- Turns a wiping pad on a window cleaning robot and passes suction air through its middle.
- Datum: shaft axis; glass is z 0.
- Shaft: hexagon 6.5 across flats from z 6.1 to 14.25, with an M3 thread in its end. At z 14.25 the shaft steps out to 8 mm, and the disc stops there. A bearing's inner ring, 10.6 across, starts at z 14.5.
- Above: soft felt, R21 to 25, free face at z 12, to be squeezed by 0.2. The base's air port is R20.5.
- Below: a removable pad ring. Its floor is at z 4.5 and its wall has a bore of R58.3, with a bead of R57.35 at z 7.7 over a 45° ramp. It has 30 pointed keys, 1.6 wide, at R49.8 to 52.1, up to z 9.2.
- The ring must go on at any angle and come off by hand.
- 2.5 N m peak, 34 N suction; wet.
- 120,000 a year.

The ring has to snap on and off for years in the wet, so the disc is moulded in acetal, which springs well and takes up little water.

Six curved arms, 1.6 mm thick and 11.5 mm long to the barb, give way by 0.65 mm under the bead. That is 1.5 x 1.6 x 0.65 / 11.5² = 1.2 % strain, and about 4 N an arm.

Ninety pointed dogs hang under the plate, one every 4°. The ring's keys stand every 12°, so they all find gaps together, and the points leave no flat to land on.

The hub's hexagon is 8.25 mm deep. At 2.5 N m its corners see about 44 MPa, acceptable for a short peak. Six spokes leave the middle open for air and run on as ribs under the plate.

A lip only 1 mm wide, from R22, reaches z 12.2 and presses 0.2 mm into the felt: a seal with little drag.

The model, in CadQuery:

```python
"""Disc."""

import math
import cadquery as cq

THIN = 2  # inner housings
DRAFT = 1
FINE_DRAFT = 0.6  # ribs, bores and gear cases
FOAM_SQUEEZED = 1.4
Z_UNDER = 14
Z_COVER = 26  # underside of the chamber cover
Z_COVER_TOP = Z_COVER + THIN
Z_UNITS = Z_COVER_TOP + FOAM_SQUEEZED  # gear cases and fan housing stand here
CLOTH = 2.5
RING_FLOOR = 2
DISC_R, Z_DISC_TOP = 54.5, 11.4
DISC_SPOKES, DISC_SPOKE_W = 6, 2.9
DOGS = 90
KEY_W = 1.6
KEY_POINT = 1.5
KEY_RADII = (49.8, 52.1)
ARMS, ARM_R, ARM_T, ARM_H, ARM_L = 6, 56.3, 1.6, 3.5, 11.5  # spring arms that hold the ring: 17 N on, 26 N off
BARB_R = 58
Z_CATCH = 7
HUB_D, Z_HUB = 12.5, 6
COLLAR_R = 22
COLLAR_W = 1
FELT_SQUEEZED = 1.8
Z_CASE_FLOOR = Z_UNITS + THIN
BEARING_W = 5
INNER_RING_D = 10.6
FLANGE_T = 1.1
Z_NOSE = 15.6
Z_BEARINGS = (Z_NOSE - FLANGE_T, Z_CASE_FLOOR + FLANGE_T - BEARING_W)
Z_SHOULDER = Z_BEARINGS[0] - 0.25  # the disc stops here on the shaft, and leaves the bearings their end play
SHAFT_HEX = 6.5
HEX_PLAY = 0.1


def post(root, tip, d, draft=DRAFT):
    """A round post or core pin along Z, d across at its tip and wider at its root."""
    h = abs(tip - root)
    return cq.Solid.makeCone(d / 2 + h * math.tan(math.radians(draft)), d / 2, h, cq.Vector(0, 0, root), cq.Vector(0, 0, tip - root))


def tapered(sketch, root, tip, draft=DRAFT):
    """The sketch, laid at the height root and drawn to the height tip; it narrows on the way by its draft."""
    plane = cq.Plane(origin=(0, 0, root), xDir=(1, 0, 0), normal=(0, 0, tip - root))
    return cq.Workplane(plane).placeSketch(sketch).extrude(abs(tip - root), taper=draft)


def oblong(at, length, width):
    return cq.Sketch().push([at]).rect(length, width)


def turned(profile, angle=360):
    """A solid of revolution about Z from (radius, z) corners."""
    return cq.Workplane("XZ").polyline(profile).close().revolve(angle, (0, 0, 0), (0, 1, 0))


def sector(profile, start, length):
    """A length of a ring's section, measured on the arms' radius."""
    return turned(profile, math.degrees(length / ARM_R)).rotate((0, 0, 0), (0, 0, 1), math.degrees(start / ARM_R))


def pointed_key(r0, r1, root, tip):
    """A radial blade on +X, from the height root to a ridge at the height tip."""
    shoulder = tip - math.copysign(KEY_POINT, tip - root)
    lean = abs(shoulder - root) * math.tan(math.radians(FINE_DRAFT))
    return (
        cq.Workplane("YZ")
        .workplane(offset=r0)
        .polyline([(-KEY_W / 2 - lean, root), (KEY_W / 2 + lean, root), (KEY_W / 2, shoulder), (0, tip), (-KEY_W / 2, shoulder)])
        .close()
        .extrude(r1 - r0)
        .intersect(tapered(oblong(((r0 + r1) / 2, 0), r1 - r0, 2 * KEY_W), root, tip, FINE_DRAFT))
    )


def around(part, start, count):
    """Copies of the part, evenly turned about Z from the angle start."""
    return cq.Workplane("XY").polarArray(0, start, 360, count).eachpoint(lambda loc: part.val().moved(loc))


seat, under, seal = CLOTH + RING_FLOOR, Z_DISC_TOP - THIN, Z_UNDER - FELT_SQUEEZED
inner, outer, low, high = ARM_R - ARM_T / 2, ARM_R + ARM_T / 2, seat + 0.2, seat + 0.2 + ARM_H
root, barb = 2, 3
arm = (
    sector([(DISC_R - 0.5, low), (outer, low), (outer, high), (DISC_R - 0.5, high)], -root, 2 * root)
    .union(sector([(inner, low), (outer, low), (outer, high), (inner, high)], root, ARM_L + barb / 2))
    .union(sector([(outer, low), (BARB_R, Z_CATCH - 0.6), (BARB_R, Z_CATCH), (outer, Z_CATCH)], root + ARM_L - barb / 2, barb))
)

disc = turned([
    (COLLAR_R, under), (COLLAR_R, seal), (COLLAR_R + COLLAR_W, seal), (COLLAR_R + COLLAR_W + 0.5, Z_DISC_TOP), (DISC_R - 1.1, Z_DISC_TOP),
    (DISC_R - 0.1, Z_DISC_TOP - 1), (DISC_R, Z_CATCH), (DISC_R - 0.05, seat), (DISC_R - THIN, seat), (DISC_R - THIN - 0.2, under),
])
disc = disc.union(around(arm, 0, ARMS))

hub = cq.Workplane(obj=post(Z_DISC_TOP, Z_HUB, HUB_D)).union(post(Z_DISC_TOP, Z_SHOULDER, INNER_RING_D - 0.4))
for reach, width in ((COLLAR_R + 4, DISC_SPOKE_W), (DISC_R - 1.5, KEY_W)):  # spokes, which run on as ribs
    spoke = tapered(oblong(((HUB_D / 3 + reach) / 2, 0), reach - HUB_D / 3, width), Z_DISC_TOP, Z_HUB + 0.5)
    hub = hub.union(around(spoke, 30, DISC_SPOKES))
disc = disc.union(hub)

bore = (
    cq.Workplane("XY")
    .workplane(offset=Z_HUB)
    .polygon(6, (SHAFT_HEX + HEX_PLAY) / math.cos(math.radians(30)))
    .extrude(Z_SHOULDER - Z_HUB)
)
disc = disc.cut(bore)

dog = pointed_key(KEY_RADII[0] - 0.3, DISC_R - THIN / 2, under, low)
disc = disc.union(around(dog, 180 / DOGS, DOGS))

result = disc
```
